- Purpose: connect a manipulator's elbow to the foot of its outer frame, and carry the rear end of the lift cylinder.
- Distances run from the elbow axis. At 0 mm is a vertical round boss, 58 mm across.
- At 297 mm the part sits between two plates 40.3 mm apart. A cross sleeve of 18 mm takes their bolt.
- At 424 mm is the cylinder's eye: 32 mm wide, 16 mm in radius, on a 20 mm pin. Its mounting plate starts 28 mm from the pin.
- The cylinder swings from 15 degrees below level to 51 above. It presses with 2.3 kN, of which up to 1.75 kN is downward.
- Between boss and bolt the part is pushed with 5.0 kN.
- A latch pin of 8 mm drops in from above at 245 mm.
- 200 a year; removable for service of the elbow.

The plates' gap suits a 40 mm square tube. I use S235 with a 3 mm wall, 421 mm long, coped to 58 mm so that it wraps the boss.

The cylinder swings both above and below level, so its end of the tube becomes an open fork. From 402 mm outward the top and bottom walls are cut away over 34 mm, which leaves 1 mm each side of the eye. The nose ends 18 mm past the pin. Its corners are then 26.9 mm from the pin, just inside the eye's plate at 28 mm.

The downward 1.75 kN acts 127 mm beyond the bolt: 0.22 kN m, or about 47 MPa in the tube there.

The 18.2 mm and 20 mm cross holes are made in one set-up, so that bolt and pin are parallel. The latch gets an 8.5 mm hole in the top wall only.

The model, in CadQuery:

```python
"""Lower beam."""

import math
import cadquery as cq

SMALL = 35
BEAM = 40
WALL = 3
TUBE_R = 4
WELD_GAP = 0.2  # play of a part in a welded seat
SLEEVE_D = 58
LATCH_X = 245
LATCH_HOLE = 8.5
POST_X = 297
REAR_X = 424
NOSE_L = 18
NOSE_SLOT = 22
SLOT_R = 6
BEAM_SLEEVE_D = 18
PIN_D = 20


def tube_corner(wall):
    return max(TUBE_R, wall + 1)


def box_tube(length, w=SMALL, h=SMALL, start=0, wall=WALL):
    """Hollow section along x, w across and h high."""
    plane = cq.Workplane("YZ", origin=(start, 0, 0))
    outer = plane.rect(w, h).extrude(length).edges("|X").fillet(tube_corner(wall))
    bore = (
        plane.rect(w - 2 * wall, h - 2 * wall)
        .extrude(length)
        .edges("|X")
        .fillet(tube_corner(wall) - wall)
    )
    return outer.cut(bore)


def cope_start(diameter, width):
    """How near to a round part's axis a coped tube of that width reaches."""
    return math.ceil(math.sqrt(diameter**2 - width**2) / 2)


LOWER_FROM = cope_start(SLEEVE_D, BEAM)

sleeve = cq.Workplane("XY").circle(SLEEVE_D / 2).extrude(BEAM, both=True)

# fork for the cylinder's eye
fork = (
    cq.Workplane("XY")
    .box(2 * BEAM, BEAM - 2 * WALL, 2 * BEAM, centered=(False, True, True))
    .edges("|Z")
    .fillet(SLOT_R)
    .translate((REAR_X - NOSE_SLOT, 0, 0))
)

post_hole = (
    cq.Workplane("XZ", origin=(POST_X, 0, 0))
    .circle((BEAM_SLEEVE_D + WELD_GAP) / 2)
    .extrude(BEAM, both=True)
)
pin_hole = (
    cq.Workplane("XZ", origin=(REAR_X, 0, 0))
    .circle(PIN_D / 2)
    .extrude(BEAM, both=True)
)

# for the latch's pin
latch_hole = (
    cq.Workplane("XY", origin=(LATCH_X, 0, BEAM / 2))
    .circle(LATCH_HOLE / 2)
    .extrude(-WALL)
)

beam = (
    box_tube(REAR_X + NOSE_L - LOWER_FROM, BEAM, BEAM, LOWER_FROM)
    .cut(sleeve)
    .cut(fork)
    .cut(post_hole)
    .cut(pin_hole)
    .cut(latch_hole)
)

result = beam
```
